This piece joins a prosthetic hand's turning wrist to the forearm socket. All x from the wrist's middle, positive to the fingers, on one axis.

- A 27.6 mm spigot turns in it. The spigot's 36 mm flange bears at x −4, a 28/37 mm washer at x −15, and a spring squeezes the two with 270 N.
- Behind them turns a 37 mm plate, x −26.5 to −23.5. Its 6 mm wide tab reaches radius 23.5 and points to the back of the hand at rest. Stop it at ±90°.
- Socket neck: 70.2 mm across, x −91 to −74.5, with four M3 inserts at x −82, every 90° from 61° thumbward of the back.
- Cuff shells: round the housing's socket end, 75 mm across inside from x −91 to −70, held by the same four screws.
- Circuit board: 60 mm, face at x −56, three screws on a 53 mm circle, the first 30° thumbward of the back; it enters from the elbow.
- Collar shells: screwed at both sides at x −39 and −15, on pads at radius 31.3; mouth about 69 × 51 mm at x −4.

The hand carries 15 N, 75 mm ahead of the wrist. We build 30 a year.

Hub, stops, board bosses and socket joint all have to share one axis, so they are one piece. PA12 printed in nylon powder allows that without a tool, and black powder needs no paint under the collar.

- **Hub:** bore 28 mm, which gives the spigot 0.4 mm of play, and 37 mm outside to back the whole washer. Its 11 mm length sets the two friction faces.
- **Body:** a cone with a wall of about 1.8 mm, widening from the hub to the socket. It stays more than 60 mm wide behind the board's seat, so the board passes in.
- **Socket end:** it slips over the neck with 0.2 mm to spare all round and overlaps it by 16.5 mm. The overlap takes the bending, 15 N × 157 mm = 2.4 N m at the screws, and they mainly keep it in place.
- **Stops:** two 8 mm thick blocks join hub and wall, so the tab's blow goes into both.
- **Board bosses:** ribs tie them to the wall.
- **End plate:** it fills the collar's mouth with about 0.3 mm of gap.

The part in CadQuery (millimetres):

```python
"""Wrist housing."""

import math
import cadquery as cq

FORK_PLAY = 0.3
M3_CLEAR = 3.4
TAPPER_PILOT = 1.8
BOSS = 5.6
LEAD_IN = 0.3
SHELL = 1.6
WRIST_FACE = -4
WRIST_HUB_BACK = -15
WRIST_BORE = 28
WAVE_SPRING = (29, 37)
WAVE_FITTED = 7
THRUST_THICK = 1.5
RETAINER_D = 37
RETAINER_THICK = 3
RETAINER_TAB = 6
WRIST_STOP = 8
HOUSING_OUTSIDE = [(-91, 37.3), (-72, 37.3), (-71, 33.2), (-68, 33.2), (-67, 35.5), (-58, 35.5), (-57, 33), (-50, 33), (-30, 27.5), (-7, 24), (WRIST_FACE, 24)]
HOUSING_INSIDE = [(-7, 22.2), (-30, 25.7), (-50, 31.2), (-58, 31.2), (-60, 33.7), (-65, 33.7), (-67, 31.2), (-74, 31.2), (-74, 35.3), (-90.4, 35.3), (-91, 35.9)]
COLLAR_MOUTH = [(-6.5, 36, 27.623, 2.187), (WRIST_FACE, 36, 27.151, 2.196)]  # x, half width, half height, power of the outline
BOARD_RIB = [(-56, 26.5), (-56, 32), (-50, 32), (-43, 30), (-43, 26.5)]  # joins a boss of the board to the wall over its whole length
COLLAR_SCREWS = (-39, -15)
COLLAR_PAD = 31.3
CUFF_SPLIT = 16
CUFF_SCREW_X = -82
BOARD_X = -56
BOARD_PCD = 53
BOARD_CLOCK = 30
SPIGOT_END = WRIST_HUB_BACK - THRUST_THICK - WAVE_FITTED
CUFF_SCREWS = [CUFF_SPLIT + 45 + 90 * k for k in range(4)]
FAR = 200


def section(x, half, high, n):
    """The outline across X at x, half wide and high to each side of the axis. n: 2 an ellipse, 3 full, 6 nearly square."""
    turns = [k * math.pi / 400 for k in range(1, 400)]
    fine = [
        (half, 0),
        *((half * math.copysign(abs(math.cos(t)) ** (2 / n), math.cos(t)), high * math.sin(t) ** (2 / n)) for t in turns),
        (-half, 0),
    ]
    run = [0]
    for a, b in zip(fine, fine[1:]):
        run.append(run[-1] + math.dist(a, b))
    step = run[-1] / 12
    points = [fine[0]]
    for k in range(1, 12):
        i = max(i for i, r in enumerate(run) if r <= k * step)
        f = (k * step - run[i]) / (run[i + 1] - run[i])
        points.append(tuple(u + (v - u) * f for u, v in zip(fine[i], fine[i + 1])))
    points.append(fine[-1])
    return cq.Wire.assembleEdges([
        cq.Edge.makeSpline(
            [cq.Vector(x, side * y, side * z) for y, z in points],
            tangents=[cq.Vector(0, 0, side * step), cq.Vector(0, 0, -side * step)],
            parameters=[float(k) for k in range(13)],
            scale=False,
        )
        for side in (1, -1)
    ])


def turned_shape(points):
    """A profile of (along, radius) pairs, revolved about X."""
    return cq.Workplane("XY").polyline(points).close().revolve(360, (0, 0, 0), (1, 0, 0))


def around(shape, angle):
    """Turns a shape that stands on +Z to that angle on the forearm."""
    return shape.rotate((0, 0, 0), (1, 0, 0), -angle)


plate_back = HOUSING_INSIDE[0][0]
hub = WAVE_SPRING[1] / 2

# they join the hub to the wall
end, inside = SPIGOT_END - RETAINER_THICK - 0.5, RETAINER_D / 2 + 0.5
stops = turned_shape([(plate_back, hub - 1), (WRIST_HUB_BACK, hub - 1), (WRIST_HUB_BACK, inside), (end, inside), (end, 25.5), (plate_back, 23)])
stops = stops.intersect(
    cq.Workplane("XY")
    .box(FAR, 2 * FAR, WRIST_STOP, centered=False)
    .translate((-FAR, -FAR, -RETAINER_TAB / 2 - WRIST_STOP))
)

# the end plate fills the collar's mouth
wall = SHELL + FORK_PLAY
plate = cq.Solid.makeLoft([section(x, y - wall, z - wall, n) for x, y, z, n in COLLAR_MOUTH], True)
housing = (
    cq.Workplane(obj=plate)
    .union(turned_shape([*HOUSING_OUTSIDE, (WRIST_FACE, 10), (WRIST_HUB_BACK, 10), (WRIST_HUB_BACK, hub), (plate_back, hub), *HOUSING_INSIDE]))
    .union(stops)
)

for side in (-1, 1):
    for x in COLLAR_SCREWS:
        pad = cq.Workplane("XY", origin=(x, 0, 23.5)).circle((BOSS + 1) / 2).extrude(COLLAR_PAD - 23.5)
        pilot = cq.Workplane("XY", origin=(x, 0, 25)).circle(TAPPER_PILOT / 2).extrude(COLLAR_PAD - 25)
        housing = housing.union(around(pad, side * 90)).cut(around(pilot, side * 90))

board = cq.Workplane("YZ", origin=(BOARD_X, 0, BOARD_PCD / 2))
boss = board.circle(BOSS / 2).extrude(13)
rib = cq.Workplane("XZ").polyline(BOARD_RIB).close().extrude(BOSS / 2, both=True)
pilot = cq.Workplane("YZ", origin=(BOARD_X, 0, BOARD_PCD / 2)).circle(TAPPER_PILOT / 2).extrude(7)
for a in (0, 120, 240):
    angle = BOARD_CLOCK + a
    housing = housing.union(around(boss, angle)).union(around(rib, angle)).cut(around(pilot, angle))

cuff_hole = cq.Workplane("XY", origin=(CUFF_SCREW_X, 0, 30)).circle(M3_CLEAR / 2).extrude(10)
for angle in CUFF_SCREWS:
    housing = housing.cut(around(cuff_hole, angle))

# the bore, with a chamfer on its mouth
housing = housing.cut(turned_shape([
    (WRIST_HUB_BACK, 0),
    (WRIST_HUB_BACK, WRIST_BORE / 2),
    (WRIST_FACE - LEAD_IN, WRIST_BORE / 2),
    (WRIST_FACE, WRIST_BORE / 2 + LEAD_IN),
    (WRIST_FACE, 0),
]))

result = housing
```
